Powered toy blocks pass current when their upright corners touch. Each live corner needs a springy conductor.
- Datum: the centre of the block's 4 mm corner radius, on the top face of its base; the corner points to +x and +y.
- It must stand slightly proud of the corner, give way when blocks are pushed together, and come back each time.
- The cover leaves an opening 2.3 mm high there, which reaches back to -1.8 mm along both walls.
- Behind it the base has a rib, 2.2 mm high, with a 3.6 mm outer radius; its ends lie at -0.7 mm.
- It is soldered into a 0.9 mm hole at (-1.9, -1.35) in a circuit board that lies from 7.3 to 8.3 mm up. Pushes must not work on that joint.
- 3.7 V, 0.5 A, touched by fingers. 40,000 a year.

Spring, conductor and solder leg can be one strip. Spring-hard phosphor bronze, 0.3 mm thick, is blanked and formed in a stamping tool, and nickel plating with a flash of gold keeps the touched face clean: bare nickel wants about 1 N, and this strip presses more lightly.

The strip wraps the corner at 4.2 mm radius, 0.2 mm proud. Its inside then lies 0.3 mm off the rib, so it can be pushed flush and a little further before the rib stops it, short of a permanent bend.

One end turns in behind the rib as a short hook, which keeps the strip from being pulled out. The other end runs inward as a longer arm and carries the leg up through the board. Until the rib stops the strip, only this leg holds it, and a push along the arm bends the leg, not the arm. In the board the leg is 0.6 mm wide, to suit its hole. At that width all the way down, a strip pushed flush would press back with about 1.2 N, 6 mm below the board, and put about 7 N·mm on the solder joint.

So below the board the leg is only 0.3 mm wide, and after soldering, a bead of epoxy, 1 mm high and 1.5 mm wide, holds it against the underside of the board. The leg then bends below the bead and not at the solder. Pushed flush, the strip presses back with about 0.3 N, or 1.8 N·mm at the board; the bead is ten times as stiff as the leg, and leaves about 0.2 N·mm of that to the solder. At the rib the push is about 0.45 N, 5 mm below the bead, which puts about 500 MPa on the leg; spring-hard phosphor bronze yields at about 600 MPa. A bead 1.5 mm high would shorten the spring and bring it to that limit.

The band is 1.9 mm high and starts 0.3 mm above the base. It hangs from the board and never stands on the base, so pressing the board down doesn't load the leg.

The part in build123d (millimetres):

```python
"""Corner contact. Wraps the corner between +x and +y; a hook at one end, an arm with the solder leg at the other."""

from build123d import *

PITCH = 8.0
CUBE_R = 4.0
CUBE_BASE_H = 3.8
BOARD_T = 1.0
BOARD_Z = 11.1
CONTACT_PROUD = 0.2
CONTACT_LIFT = 0.3  # it hangs clear of the base, so that its leg takes no push from the board
CONTACT_T, CONTACT_H, CONTACT_R, CONTACT_BEND_R = 0.3, 2.2, CUBE_R + CONTACT_PROUD, 0.6
CONTACT_FLAT = 0.6
CONTACT_HOOK = 1.9
CONTACT_ARM = 6.4
CONTACT_LEG = 0.6
CONTACT_NECK = 0.3  # the leg's width below the board, where it springs; 1 mm of epoxy under the board keeps the bending off the solder
ON_FLOOR = (Align.CENTER, Align.CENTER, Align.MIN)
BOARD_TOP = BOARD_Z + BOARD_T
CONTACT_END = CONTACT_FLAT + CONTACT_BEND_R + CONTACT_T  # from the arc's centre to the outside of an arm
CONTACT_LEG_AT = (CONTACT_R - CONTACT_ARM + CONTACT_LEG / 2, CONTACT_T / 2 - CONTACT_END)

r, end = CONTACT_R, CONTACT_END
with BuildPart() as part:
    with BuildSketch(Plane.XY.offset(CONTACT_LIFT)) as strip:
        for inset, mode in ((0, Mode.ADD), (CONTACT_T, Mode.SUBTRACT)):
            with BuildSketch(mode=mode) as side:
                with Locations((inset - end, inset - end)):
                    Rectangle(r + end - 2 * inset, r + end - 2 * inset, align=Align.MIN)
                fillet(side.vertices().sort_by_distance((r, r))[0], r - inset)
                fillet([side.vertices().sort_by_distance(corner)[0] for corner in ((r, -end), (-end, r))], CONTACT_BEND_R + CONTACT_T - inset)
        with Locations((0, r - CONTACT_HOOK)):
            Rectangle(PITCH, PITCH, align=Align.MAX, mode=Mode.SUBTRACT)
        with Locations((r - CONTACT_ARM, -end)):
            Rectangle(CONTACT_ARM - CONTACT_END, CONTACT_T, align=Align.MIN)
    extrude(amount=CONTACT_H - CONTACT_LIFT)
    with Locations((*CONTACT_LEG_AT, CONTACT_LIFT)):
        Box(CONTACT_NECK, CONTACT_T, BOARD_TOP - CUBE_BASE_H - CONTACT_LIFT, align=ON_FLOOR)
    with Locations((*CONTACT_LEG_AT, BOARD_Z - CUBE_BASE_H)):
        Box(CONTACT_LEG, CONTACT_T, BOARD_T, align=ON_FLOOR)

result = part.part
```
